Six pipes leave a cold tank through its rear wall. This part insulates that wall round them. 400 a year.

Datum: middle of the wall, underside of the tank; (left, up) seen from behind.

- The wall is 344 wide. Foam on the tank's sides adds 20 at each edge, and its end faces should be covered too. A rim overhangs at height 395.4.
- Foam under the tank, 20 thick, ends level with the wall. Two skids, 2.3 thick, run out through it past the wall, 159 to the left and right of the middle.
- Pipes: 22 at (30, 37) and (−78, 37); 12 at (−136, 21) and (125, 15); 10 at (−146, 159) and (−146, 286).
- Round five of them, welded collars lie on the wall, 1.5 thick and up to 34 across. The pipes may stand 1.5 off their places.
- Foam sleeves, 28 to 48 across, later butt against the outer face round each pipe.
- The nearest pipe fitting ends 24 behind the wall.
- Tank down to −20 °C, air 23 °C at 50 % humidity, dew point 12 °C. No condensation.

What this slab must prevent is dew. With foam of 0.036 W/mK and 8 W/m²K to the air, a thickness of 20 gives an outer surface of 23 − 43 x 0.125 / 0.681 = 15 °C, against a dew point of 12 °C. Half the thickness would give 10 °C. The nearest fitting, 24 behind the wall, still stands 4 clear.

I cut it from closed-cell slab, which takes up no moisture, and glue it to the wall.

- It is 384 wide, so it covers the end faces of the side foam and closes both corners. Its height of 415.4 reaches from the underside of the foam below the tank to the rim.
- Its lowest 20 covers the end of the foam under the tank. A slab that stopped at the tank's underside would meet that foam only in a line at the cold steel. It takes 13 of foam to keep dew off, and there the foam would taper to nothing, so that edge would sweat.
- A slit 3 wide and 20 high, open at the bottom, passes each skid. The skids come out cold, and their bare ends behind the slab will still sweat. No shape of the slab cures that: whether to wrap them is for the lead engineer to choose.
- The holes are 23 for the two large pipes and 15 for the four small ones. The sleeves outside are wider than the holes and cover the gaps.
- There are no recesses for the collars. The foam is soft enough to yield by 1.5 over them, and to give way where a large pipe stands off its place.

CAD program (FreeCAD, mm):

```python
"""Rear foam. x = 0 is its outer face, and x runs forward to the wall; y runs to the left seen from behind, z up from the tank's underside."""

import FreeCAD as App
import Part
from FreeCAD import Vector

X = Vector(1, 0, 0)
FILL_Y = -146
SIGHT_Z = (384, 511)
SUB_Y = 172
SUB_Z = (225, 620.4)
FOAM = 20
SKID_Y = 160  # the skids' outer faces
T_FRAME = 2.28  # the skids' thickness
SKID_SLIT = 3
PUMP_AT = (-250, 30)
PORT_Y = 160
EVAPORATOR_AT = (-55, -103, 422)
FLUID = (22, 1.5)
DRAIN = (12, 1)
SMALL = (10, 1)
LEVEL = (SMALL[0], 2)
LOW_PORT = EVAPORATOR_AT[2] - PORT_Y
RETURN_Y = -78
OUTLET_Y = PUMP_AT[1]
MAIN_DRAIN = (-370, -136)
MAIN_DRAIN_Z = 246
DRAINS = [(MAIN_DRAIN[1], MAIN_DRAIN_Z), (125, 240)]  # of the main tank and the sub-tank: y, z

COLLARED = [(FLUID, OUTLET_Y, LOW_PORT), (FLUID, RETURN_Y, LOW_PORT), (DRAIN, *DRAINS[0]), *((LEVEL, FILL_Y, z) for z in SIGHT_Z)]
REAR_PIPES = [*COLLARED, (DRAIN, *DRAINS[1])]
SUB_H = SUB_Z[1] - SUB_Z[0]

# Reaches below the tank, over the end of the foam there
foam = Part.makeBox(FOAM, 2 * (SUB_Y + FOAM), SUB_H + FOAM, Vector(0, -SUB_Y - FOAM, -FOAM))
for s in (-1, 1):  # slits for the skids, open at the bottom
    foam = foam.cut(Part.makeBox(FOAM, SKID_SLIT, FOAM, Vector(0, s * (SKID_Y - T_FRAME / 2) - SKID_SLIT / 2, -FOAM)))
for tube, y, z in REAR_PIPES:
    d = max(tube[0] + 1, 15)
    foam = foam.cut(Part.makeCylinder(d / 2, FOAM, Vector(0, y, z - SUB_Z[0]), X))

result = foam
Part.show(result)
```
